The palm joins the forearm to two fingers, which lie on its upper face and turn on it. Measure forward from the elbow, and sideways from the centreline.

- Two upright forearm plates, 2.5 mm thick and 12 mm high, are centred 9.75 mm either side. They end at 101 mm, with slots 2.7 mm wide at mid height, open in front and ending at 93 mm.
- The finger pivots are 2.5 mm tapping screws at 117 mm, 22 mm either side. The finger hubs are 7 mm in radius.
- A screw in each finger, 16 mm from its pivot, dips 0.4 mm into your plane. It sweeps from 112 mm forward and 7 mm aside to 130 and 13.
- A cylinder cradle ends at 79 mm; stay ahead of it.

The gripper cylinder pushes the pair of fingers forward with up to 10.3 N. Weight counts this far out. 20,000 a year.

The forearm's slots take a 2.5 mm sheet, so the palm is one flat fork of plywood, laser-cut.

It starts at 85 mm, 6 mm clear of the cradle, and is 47 mm wide there. Two slots 8 mm deep run in from the rear edge and meet the forearm's slots at 93 mm. They are 2.7 mm wide with flared mouths, and the joint is glued.

The sides run out to round hubs of 7 mm radius, the same as the fingers', so each finger is supported all round its pivot. The pivots are 1.8 mm pilots in which the screws cut their own thread.

Between the hubs the fork is open from 106 mm forward, 24 mm wide at its root. That clears the sweeping finger screws by over 4 mm at the root and saves weight.

Each prong takes about 5 N, 12 mm outside its forearm plate. On the 13 mm of wood ahead of the slot this is 63 / 70 = 0.9 MPa.

The part in FreeCAD (millimetres):

```python
"""Palm. Drawn with the elbow as its origin."""

import math
import FreeCAD as App
import Part
from FreeCAD import Vector

PLY = 2.5           # model makers' basswood plywood
PLAY = 0.2          # added to a slot's width, for a thick sheet and the glue
SLOT = PLY + PLAY   # mortises and halving slots take the thickest sheet and a glue line
LEAD_IN = 0.4       # on tenons and at the mouths of halving slots
SMALL_PILOT = 1.8
INNER = 17          # between the column plates, and between the forearm plates
PLATE_X = (INNER + PLY) / 2
FORE_L = 101
PALM_REAR, PALM_W, PALM_CROTCH, PALM_GAP = 85, 47, 106, 24      # along the forearm, from the elbow
PALM_LAP = (PALM_REAR + FORE_L) / 2
FINGER_AT, HUB_R = (117, 22), 7


def polar(length, angle):
    return length * math.cos(math.radians(angle)), length * math.sin(math.radians(angle))


def both(x, y):
    """A point and its mirror image in the X axis."""
    return [(x, -y), (x, y)]


def holes(d, *places):
    return [Part.makeCylinder(d / 2, PLY + 2, Vector(x, y, -1)) for x, y in places]


def halvings(depth, heading, *mouths):
    """Slots for a crossing plate, each running from its mouth along the heading."""
    y = SLOT / 2
    side = [(-1, y + LEAD_IN), (0, y + LEAD_IN), (LEAD_IN, y), (depth, y)]
    points = [Vector(u, -v, -1) for u, v in side] + [Vector(u, v, -1) for u, v in reversed(side)]
    slot = Part.Face(Part.makePolygon(points + points[:1])).extrude(Vector(0, 0, PLY + 2))
    turn = App.Rotation(Vector(0, 0, 1), heading)
    return [slot.transformed(App.Placement(Vector(*mouth, 0), turn).toMatrix()) for mouth in mouths]


def tangent(point, centre, r, side):
    """Where a line from the point touches the circle."""
    dx, dy = point[0] - centre[0], point[1] - centre[1]
    angle = math.atan2(dy, dx) + side * math.acos(r / math.hypot(dx, dy))
    x, y = polar(r, math.degrees(angle))
    return centre[0] + x, centre[1] + y


rear, crotch = (PALM_REAR, PALM_W / 2), (PALM_CROTCH, PALM_GAP / 2)
outer, inner = tangent(rear, FINGER_AT, HUB_R, -1), tangent(crotch, FINGER_AT, HUB_R, 1)

half = Part.Wire(
    Part.makePolygon([Vector(PALM_REAR, 0, 0), Vector(*rear, 0), Vector(*outer, 0)]).Edges
    + [Part.Arc(Vector(*outer, 0), Vector(FINGER_AT[0] + HUB_R, FINGER_AT[1], 0), Vector(*inner, 0)).toShape()]
    + Part.makePolygon([Vector(*inner, 0), Vector(*crotch, 0), Vector(PALM_CROTCH, 0, 0)]).Edges
)
other_half = half.mirror(Vector(0, 0, 0), Vector(0, 1, 0))
outline = Part.Wire(Part.sortEdges(half.Edges + other_half.Edges)[0])

palm = Part.Face(outline).extrude(Vector(0, 0, PLY))
palm = palm.cut(halvings(PALM_LAP - PALM_REAR, 0, *both(PALM_REAR, PLATE_X)))
palm = palm.cut(holes(SMALL_PILOT, *both(*FINGER_AT)))

result = palm.removeSplitter()
Part.show(result)
```
